Fingers must be kept off a hot block of sample tubes, and the block held down, by one removable cover. Both circle at 1 mm radius on a laboratory shaker. x and y are from the block's middle, z from the top of the plate it sits in, in mm.

- Enclose the block: 98 x 76.5, top at z 38, up to 100 °C.
- Let 24 tubes through, six by four at 16 x 20 pitch. Bodies are 10.8 across; the 13 mm rims start at z 47.8 and must stay easy to grasp.
- Back a sponge on the block, squeezed to 2 mm, that pushes up with 100 N. It has 3 mm holes at (±45, ±20).
- Bolt to M4 threads in the plate at (±44.5, ±53), and stay tight when hot.
- Shed spills outside eaves of 146 x 132, z -3 to 0. A fixed deck lies at z -7.
- Bear 70% ethanol and autoclaving at 121 °C.
- 1,500 a year.

Polypropylene stands 121 °C and ethanol, and conducts little heat. The cover is injection moulded, and the hood's taper lets it leave the mould.

The ceiling is at z 40, which squeezes the sponge to 2 mm. Four pegs hold the sponge when the cover is off. The hood stands more than 2.5 mm off the block's sides, and ramped ribs inside centre it with 0.4 mm of play.

Openings of 12.5 mm pass the tubes with 0.85 mm a side. A fingertip can still reach metal 4 mm down an empty one, and at 100 °C that burns at a touch. Smaller openings would not cure it, since the tubes need 10.8 mm. Without a warning, the user would find that out by touch, so a hot-surface sign (ISO 7010 W017), 15 mm high, is moulded on the flange between the bolts. It is raised 0.5 mm, to be read without colour, and stands at both the front and the rear, since the cover fits either way round. It keeps no finger out, so the manual must also ask for a closed, empty tube in every unused hole. The hood's top is at z 44.5, so the tube rims stand 3.3 mm clear for gloves.

Warm PP creeps under a bolt head. The cover is therefore 1.8 mm thick at each bolt, inside a brass eyelet 2.4 mm long that carries the tightening force. Each bolt then holds 100 / 4 = 25 N. Whether the 2 mm top sags under the sponge over time is to be tested.

The skirt, 160 x 138 mm, reaches 1 mm below the eaves and stays 3 mm above the deck.

CAD program (CadQuery, mm):

```python
"""Block cover. It is drawn with z = 0 at the skirt's lower edge, 4 mm below the top of the plate."""

from math import radians, tan
import cadquery as cq


def corners(x, y):
    return [(-x, -y), (x, -y), (x, y), (-x, y)]


WALL = 3
Z_PLINTH = 17
Z_FLOOR = Z_PLINTH + WALL
HOUSING_H = 36
CRANK_L = 26
DRIVE_T = 10
STANDOFF_L = 16
Z_WELL = Z_FLOOR + HOUSING_H
Z_DRIVE = Z_WELL + CRANK_L
CARRIER_BOSS = 13
PLATE_T = 11
SEAT_DEPTH = 3
CUSHION_GAP = 2
CUSHION_PEGS = corners(45, 20)
BLOCK_W = 98
BLOCK_D = 76.5
BLOCK_H = 41
TUBES = [(16 * (i - 2.5), 20 * (j - 1.5)) for j in range(4) for i in range(6)]
COVER_W, COVER_D, FLANGE_H, COVER_WALL, COVER_BOLTS = 160, 138, 10, 2.5, corners(44.5, 53)
HOOD_BASE, HOOD_TOP, HOOD_H, HOOD_RIM = (124, 95), (108, 85), 48.5, 2.5
CEILING, RIB_PLAY, EYELET_D, EYELET_L, EYELET_T = HOOD_H - HOOD_RIM - 2, 0.4, 5, 2.4, 0.3
SIGN_H, SIGN_Y, SIGN_RISE = 15, -65.5, 0.5  # SIGN_Y is the sign's lower edge
Z_CARRIER = Z_DRIVE + DRIVE_T + STANDOFF_L
Z_PLATE = Z_CARRIER + CARRIER_BOSS
Z_RIM = Z_PLATE + PLATE_T
Z_BLOCK = Z_RIM - SEAT_DEPTH
Z_COVER = Z_BLOCK + BLOCK_H + CUSHION_GAP - CEILING


def rounded(w, d, r):
    """A rectangle with rounded corners."""
    return cq.Sketch().rect(w, d).vertices().fillet(r)


def pad(w, d, r, z0, z1, angle=1):
    """A rounded block, w x d at z0, that narrows toward z1 by the draft angle."""
    return cq.Workplane("XY", origin=(0, 0, z0)).placeSketch(rounded(w, d, r)).extrude(z1 - z0, taper=angle)


def peg(d, z0, z1, angle):
    """A boss or core pin, d across at z0, that narrows toward z1 by the draft angle."""
    h = abs(z1 - z0)
    cone = cq.Solid.makeCone(d / 2, d / 2 - h * tan(radians(angle)), h, cq.Vector(0, 0, z0), cq.Vector(0, 0, z1 - z0))
    return cq.Workplane(obj=cone)


def placed(points, body):
    """A copy of the body at each point."""
    shape = body.val()
    return cq.Workplane("XY").pushPoints(points).eachpoint(lambda loc: shape.moved(loc))


def hood(inset, top):
    """The cover's flange and tapered hood, up to the height top."""
    low = FLANGE_H - inset
    size = lambda z: [a + (b - a) * (z - FLANGE_H) / (HOOD_H - FLANGE_H) - 2 * inset for a, b in zip(HOOD_BASE, HOOD_TOP)]
    sections = [rounded(*size(z), 5 - inset).moved(cq.Location(cq.Vector(0, 0, z))) for z in (low, top)]
    foot = cq.selectors.BoxSelector(
        (-HOOD_BASE[0] / 2 - 2, -HOOD_BASE[1] / 2 - 2, low - 0.01),
        (HOOD_BASE[0] / 2 + 2, HOOD_BASE[1] / 2 + 2, low + 0.01),
    )
    return (
        cq.Workplane("XY")
        .placeSketch(*sections)
        .loft(ruled=True)
        .union(pad(COVER_W - 2 * inset, COVER_D - 2 * inset, 3.5 - inset, 0, low, 1.5))
        .edges(foot)
        .fillet(1.2 + inset)
    )


def cover_room():
    """The inside of the cover: its ribs run out into the hood's wall and lead it onto the block"""
    fit, low = (BLOCK_W + 2 * RIB_PLAY, BLOCK_D + 2 * RIB_PLAY), FLANGE_H
    sections = [
        cq.Sketch().rect(*size).moved(cq.Location(cq.Vector(0, 0, z)))
        for z, size in ((low, [s - 2 * COVER_WALL for s in HOOD_BASE]), (CEILING - 8, [s + 0.2 for s in fit]), (CEILING, fit))
    ]
    ribs = (
        cq.Workplane("XY")
        .union(placed(corners(BLOCK_W / 2 + 6, 10), pad(16, 1, 0.3, low, CEILING, -0.55)))
        .union(placed(corners(32, BLOCK_D / 2 + 4), pad(1, 12, 0.3, low, CEILING, -0.55)))
        .cut(cq.Workplane("XY").placeSketch(*sections).loft(ruled=True))
    )
    return (
        hood(COVER_WALL, CEILING)
        .union(pad(COVER_W - 4, COVER_D - 4, 1.5, 0, FLANGE_H - COVER_WALL, 1.5))
        .cut(ribs)
        .cut(placed(COVER_BOLTS, peg(11, Z_RIM + EYELET_T - Z_COVER, FLANGE_H, -1)))
        .cut(placed(CUSHION_PEGS, peg(3.6, CEILING, CEILING - CUSHION_GAP + 0.4, 1)))
    )


def hot_signs():
    """The hot-surface sign, three waves over a bar in a triangle, on the flange's front and rear"""
    root = 1  # sunk into the flange
    high, tall = root + SIGN_RISE, SIGN_H + 1  # rounding takes 1 off the triangle's tip
    base = cq.Workplane("XY", origin=(0, SIGN_Y, FLANGE_H - root))
    half = lambda inset: (tall - 3 * inset) * tan(radians(30))
    triangle = lambda inset: [(-half(inset), inset), (half(inset), inset), (0, tall - 2 * inset)]
    wave = (
        base.moveTo(-0.4, 4.2)
        .threePointArc((-0.1, 5.2), (-0.4, 6.2))
        .threePointArc((-0.7, 7.2), (-0.4, 8.2))
        .lineTo(0.4, 8.2)
        .threePointArc((0.1, 7.2), (0.4, 6.2))
        .threePointArc((0.7, 5.2), (0.4, 4.2))
        .close()
        .extrude(high)
    )
    sign = (
        base.polyline(triangle(0)).close().extrude(high)
        .edges("|Z")
        .fillet(1)
        .cut(base.polyline(triangle(1.2)).close().extrude(high))
        .union(base.pushPoints([(0, 2.9)]).rect(8.8, 1).extrude(high))
        .union(placed([(-2, 0), (0, 0), (2, 0)], wave))
    )
    return sign.union(sign.rotate((0, 0, 0), (0, 0, 1), 180))


def on_flange_rim(e):
    c = e.Center()
    return abs(c.z - FLANGE_H) < 0.01 and max(abs(c.x) - COVER_W / 2, abs(c.y) - COVER_D / 2) > -4


result = (
    hood(0, HOOD_H)
    .faces(">Z")
    .edges()
    .fillet(0.8)
    .edges()
    .filter(on_flange_rim)
    .fillet(1)
    .cut(pad(HOOD_TOP[0] - 5, HOOD_TOP[1] - 5, 2.5, HOOD_H, HOOD_H - HOOD_RIM, 5))
    .cut(cover_room())
    .cut(cq.Workplane("XY").pushPoints(TUBES).circle(6.25).extrude(HOOD_H))
    .cut(placed(COVER_BOLTS, peg(8, Z_RIM + EYELET_L - EYELET_T - Z_COVER, FLANGE_H + 2, -1)))
    .cut(cq.Workplane("XY").pushPoints(COVER_BOLTS).circle(EYELET_D / 2).extrude(FLANGE_H))
    .union(hot_signs())
)
```
